The cover of an electrical housing is cut away behind the front plate, because a swinging bracket passes there and reaches 5 mm behind that plate; this part closes the housing inside the cut-out against fingers, oil mist and plastic dust. The cut-out runs 39 mm back from the plate's rear face, and its lower edge is the datum: the cover's roof is 97 mm above it, the space is 130 mm wide, the plate has M4 threads 13 mm below it and 50 mm to each side, and a bearing flange reaches up to 24 mm below it. A stud with its nut stands 16 mm out of the plate, 30 mm above the datum, and must stay within a spanner's reach from outside; no load acts but the part's own weight, and we build 200 housings a year.

One sheet with two opposite bends does the job: a 20 mm flange down against the plate, a floor at the datum, and a wall up behind the cut-out. The wall stands directly behind the cover's cut edge and rises 94 mm, so 3 mm remain under the roof. That slit and the fitting gaps at the sides keep fingers out but would let oil mist and fine dust through, so a soft nitrile foam strip, 10 mm wide and 5 mm thick, closes them. It is stuck on after painting, to the face toward the electrics, along the top edge and down both sides of wall, floor and flange. It stands 4 mm over the top and 3 mm over the sides, so the housing squeezes it by at least 1 mm. The stud's nut ends up above the floor, outside the electrical space, where a spanner reaches it.

With no load to carry, 1.5 mm steel DC01 is stiff enough over the 128 mm width, which leaves 1 mm on each side for fitting. The flange stops 4 mm above the bearing flange, and two 4.5 mm holes take its screws. The blank is laser cut as a plain rectangle with those two holes and a third, 4 mm wide, in the middle of the wall; it is bent with 2 mm inner radii, then painted against the oil mist. The paint also insulates the sheet from the plate and the screws, and the housing holds 230 V, so this metal within a hand's reach needs an earth of its own. An M4 stud, pressed into the third hole before painting, points toward the electrics, and the paint is kept off its thread and off a 10 mm circle under the lug. The wiring's designer is asked for a green-yellow wire from this stud to the housing's earth stud, 0.5 m long and as thick as the mains cable's earth core, with M4 ring terminals, a washer and a nut.

CAD program (FreeCAD, mm):

```python
"""Bulkhead. Floor and rear wall of the notch; the origin lies in the front plate's rear face."""

import math
import FreeCAD as App
import Part
from FreeCAD import Vector

X = Vector(1, 0, 0)


def pair(u):
    return (-u / 2, u / 2)


CLEAR = {3: 3.4, 4: 4.5, 5: 5.5, 6: 6.6, 8: 9}
SHEET = 1.5
BEND = 2
FRAME_X = (-237, 190)
FRAME_W = 130
PLATE_T = 12
FRONT_BACK = FRAME_X[0] + PLATE_T
COVER_Z = (543, 708)
NOTCH_X = -186
NOTCH_Z = 610
WALL_W, WALL_TOP = FRAME_W - 2, COVER_Z[1] - 4  # a foam strip along the edges closes the gaps that these leave
BULKHEAD_SCREWS = [(y, 597) for y in pair(100)]


def point(x, z):
    """A point of the profile, on the sheet's -y edge."""
    return Vector(x, -WALL_W / 2, z)


def bend(x, z, radius, start, end):
    """Start, middle and end of an arc about (x, z); angles in degrees from +x towards +z."""
    angles = [math.radians(a) for a in (start, (start + end) / 2, end)]
    return [point(x + radius * math.cos(a), z + radius * math.sin(a)) for a in angles]


reach, top, low = NOTCH_X - FRONT_BACK, WALL_TOP - NOTCH_Z, -20
outer = BEND + SHEET
runs = [
    [point(0, low)],
    [point(SHEET, low)],
    bend(outer, -outer, BEND, 180, 90),
    bend(reach - BEND, BEND, outer, 270, 360),
    [point(reach + SHEET, top)],
    [point(reach, top)],
    bend(reach - BEND, BEND, BEND, 360, 270),
    bend(outer, -outer, outer, 90, 180),
]
edges = []
for run, following in zip(runs, runs[1:] + runs[:1]):
    if len(run) > 1:
        edges.append(Part.Arc(*run).toShape())
    edges.append(Part.LineSegment(run[-1], following[0]).toShape())
wall = Part.Face(Part.Wire(edges)).extrude(Vector(0, WALL_W, 0))

holes = [Part.makeCylinder(CLEAR[4] / 2, SHEET, Vector(0, y, z - NOTCH_Z), X) for y, z in BULKHEAD_SCREWS]
holes.append(Part.makeCylinder(4 / 2, SHEET, Vector(reach, 0, top / 2), X))  # earth stud
wall = wall.cut(holes)

result = wall
Part.show(result)
```
